- What it does: holds a ball unit on which a hanging blasting head rolls over a tank wall, in any direction.
- The ball unit has a flat base 70 mm across and an M16 stud with a lock nut. Its axis points at the wall.
- The lug stands on a frame rail, a tube of S235 with a 2.5 mm wall and 5 mm corners, whose face is 50 mm wide. Datum: that face, and its edge nearest the wall.
- Ball axis: 60 mm off the rail's face. Base of the unit: 35 mm behind the datum edge.
- Load: the unit's full rating, 2.45 kN along the stud.
- Wet, dusty, and knocked by weld seams.
- Four per head, 80 a year.

The ball pushes square to the lug and bends it about its foot: 2.45 kN × 60 mm = 147 N m. Two ribs stiffen the lowest 20 mm, so the plate itself is bent most at their tops: 2.45 kN × 40 mm = 98 N m. It is 67 mm wide there, and 10 mm plate has a section modulus of 1,110 mm³, so the stress is 88 MPa, comfortable for S355. At 6 mm it would be 245 MPa, and a knock half as hard again as the load would bring it to yield.

Ten millimetres also finds room on the rail. Behind the unit's base 15 mm of the face is left, so 5 mm remains for a weld along the back. That is the rail's rounded corner, which still takes a 3 mm fillet.

The rail's wall is too weak for the plate alone. A 70 mm strip of it yields at 70 × 2.5² / 6 × 235 MPa = 17 N m, and bending before, behind and beside the foot it takes about 100 N m in all, against 147 N m. So two ribs of S355, 30 mm long, 20 mm high and 6 mm thick, are welded to the plate's front and to the rail, 50 mm apart. They carry the pull to the rail's front corner: 147 N m over 40 mm is 3.7 kN, which bends each rib to 1.84 kN × 30 mm / 400 mm³ = 138 MPa. The wall gives way to a pull at one spot only at 4π × 2.5² / 4 × 235 MPa = 4.6 kN, so it bears each rib's 1.84 kN. The ribs stay 10 mm clear of the ball unit, and leave 5 mm of the plate beside them for their outer welds.

The outline is an eye: a 70 mm foot that tapers by tangents to a 30 mm radius round the hole. The hole is 17.5 mm for the M16 stud, which lets the unit settle square before the nut is tightened.

The plate is laser-cut in one pass with its hole, and the ribs are cut from 6 mm plate and welded on. Nothing needs bending or machining.

The part in FreeCAD (millimetres):

```python
"""Wall lug. The origin is on the hole's axis, on the nut's side; z points to the tank wall, and the foot meets the rail's face at y = -60."""

from math import acos, atan2, cos, degrees, hypot, radians, sin
import FreeCAD as App
import Part
from FreeCAD import Vector

SIDES = (-1, 1)
CHEEK_T = 10
WALL_BALL_DROP = 60
BALL_UNIT_D = 70
RIB, RIB_PITCH = (6, 20, 30), 50  # thick, high, long; they end where the rail's front corner begins


def polar(r, angle):
    return Vector(r * cos(radians(angle)), r * sin(radians(angle)), 0)


base = (-BALL_UNIT_D / 2, BALL_UNIT_D / 2)
reach = WALL_BALL_DROP
radius = 30
d = 17.5
t = CHEEK_T

touch = [polar(radius, degrees(atan2(-reach, x)) + side * degrees(acos(radius / hypot(x, reach)))) for side, x in zip(SIDES, base)]
foot = Part.makePolygon([touch[0], Vector(base[0], -reach, 0), Vector(base[1], -reach, 0), touch[1]])
head = Part.Arc(touch[1], Vector(0, radius, 0), touch[0]).toShape()
plate = Part.Face(Part.Wire(foot.Edges + [head])).extrude(Vector(0, 0, t))
plate = plate.cut(Part.makeCylinder(d / 2, t))

ribs = [Part.makeBox(*RIB, Vector(side * RIB_PITCH / 2 - RIB[0] / 2, -reach, t)) for side in SIDES]  # welded on; they spare the rail's thin face

result = plate.multiFuse(ribs).removeSplitter()
Part.show(result)
```
